A laboratory flask takes its condenser, funnel and thermometer through leaning side necks. Design the piece that receives one such fitting and joins it to the flask's body. Distances run down the neck's axis from the mouth.

- Receives a 24/40 male cone: 24.0 mm at the large end, 1:10 on the diameter, 40 mm engaged, sealing under full vacuum.
- Takes a joint clip that passes round a 29 mm neck and hooks under a rim 33 mm across and 5.5 mm deep.
- Meets a borosilicate 3.3 collar, 28 mm outside and 23.6 mm bore, on the same axis. The collar's end is arched to a 90 mm cylinder, crosses the axis at 60 mm and slants 35° from square.
- The joint to the collar is made in a flame, which must not distort the sealing face.
- Bears 10 N sideways at the mouth, solvents, acids and -80 to 250 °C.
- 9,000 a year.

The collar decides the material: only the same borosilicate can be fused to it and cool without strain. I tool hot tube over a tapered mandrel, then grind the bore while the piece is loose, so a bad cone scraps nothing else.

The ground cone starts 1.5 mm below the mouth, under a rounded lip that leads the fitting in, and ends at 20.0 mm. Below it the bore widens to 23.6 mm, which lets the grinding tool run out and matches the collar.

Outside, the neck narrows from 29 to 26 mm, keeping 2.7 to 3.0 mm of glass round the cone.

The blank is 78 mm long. A 90 mm diamond core drill saddles its end, leaving 53 mm on the short side and 76 mm on the long. The flame therefore stays about 12 mm from the cone. At the far edge of the seam, 10 N × 76 mm on the 28 × 23.6 mm shank gives 0.7 MPa, which is small for this glass.

The part in OpenSCAD (millimetres):

```openscad
// Side socket.

$fn = 96;

WALL = 2.2;  // of the shank, as of the collar it meets
JOINT_D = 24;
JOINT_LENGTH = 40;
TAPER = 1 / 10;  // on the diameter
LIP_R = 1.5;  // fire-polished lead-in above the ground cone
SOCKET_LENGTH = LIP_R + JOINT_LENGTH;
SOCKET_TOP_D = 29;
SOCKET_FOOT_D = 26;
BEAD_D = 33;  // takes a size 24 joint clip
BEAD_HEIGHT = 5.5;
BEAD_R = 2.5;
BEAD_SLOPE = 35;  // of its underside
SIDE_D = 28;
SIDE_SHOULDER = 3;
SIDE_SEAM = 60;  // from the mouth to the middle of the oval seam
MITRE = 35;  // slant of that seam
SADDLE_D = 90;
SIDE_BLANK = 78;  // length of a side socket before that cut
SHOULDER_R = 3;

// Radius of the ground cone at z; the mouth is z = 0.
function cone_r(z) = (JOINT_D + (z + LIP_R) * TAPER) / 2;

// Corners [r, z, rounding] of a socket, from the end of its shank up over the bead.
function socket_outside(d, shoulder, length) =
    let (underside = (BEAD_D - SOCKET_TOP_D) / 2 * tan(BEAD_SLOPE))
    [
        [d / 2, -length, 0],
        [d / 2, -SOCKET_LENGTH - shoulder, SHOULDER_R],
        [SOCKET_FOOT_D / 2, -SOCKET_LENGTH, SHOULDER_R],
        [SOCKET_TOP_D / 2, -BEAD_HEIGHT, LIP_R],
        [BEAD_D / 2, -BEAD_HEIGHT + underside, BEAD_R],
        [BEAD_D / 2, 0, BEAD_R],
    ];

// Corners of its bore: the lip, the cone's foot, the relief under the cone and the shank.
function socket_bore(d, shoulder, length) = [
    [cone_r(0), 0, LIP_R],
    [cone_r(-SOCKET_LENGTH), -SOCKET_LENGTH, 0],
    [d / 2 - WALL, -SOCKET_LENGTH - shoulder - WALL / 2, SHOULDER_R],
    [d / 2 - WALL, -length, 0],
];

function unit(v) = v / norm(v);

// Points of the arc of radius r that rounds corner p between its neighbours a and b.
function corner_arc(a, p, b, r) =
    let (
        d1 = unit(p - a),
        d2 = unit(b - p),
        turn = atan2(cross(d1, d2), d1 * d2),
        side = sign(turn),
        centre = p - d1 * r * tan(abs(turn) / 2) + side * r * [-d1[1], d1[0]],
        start = atan2(d1[1], d1[0]) - side * 90,
        steps = max(2, ceil($fn * abs(turn) / 360))
    )
    [for (i = [0 : steps]) centre + r * [cos(start + turn * i / steps), sin(start + turn * i / steps)]];

// Polygon through corners [x, y, rounding].
module rounded_polygon(corners) {
    n = len(corners);
    function xy(i) = [corners[i % n][0], corners[i % n][1]];
    polygon([
        for (i = [0 : n - 1])
            each corners[i][2] > 0
                ? corner_arc(xy(i + n - 1), xy(i), xy(i + 1), corners[i][2])
                : [xy(i)]
    ]);
}

// A beaded socket on a shank of diameter d.
module socket(d, shoulder, length) {
    rotate_extrude()
        rounded_polygon(concat(
            socket_outside(d, shoulder, length),
            socket_bore(d, shoulder, length)
        ));
}

module saddle() {
    translate([0, 0, -SIDE_SEAM])
        rotate([0, MITRE, 0])
            translate([0, 0, -SADDLE_D / 2])
                rotate([90, 0, 0])
                    cylinder(d = SADDLE_D, h = BEAD_D, center = true, $fn = 360);
}

difference() {
    socket(SIDE_D, SIDE_SHOULDER, SIDE_BLANK);
    saddle();
}
```
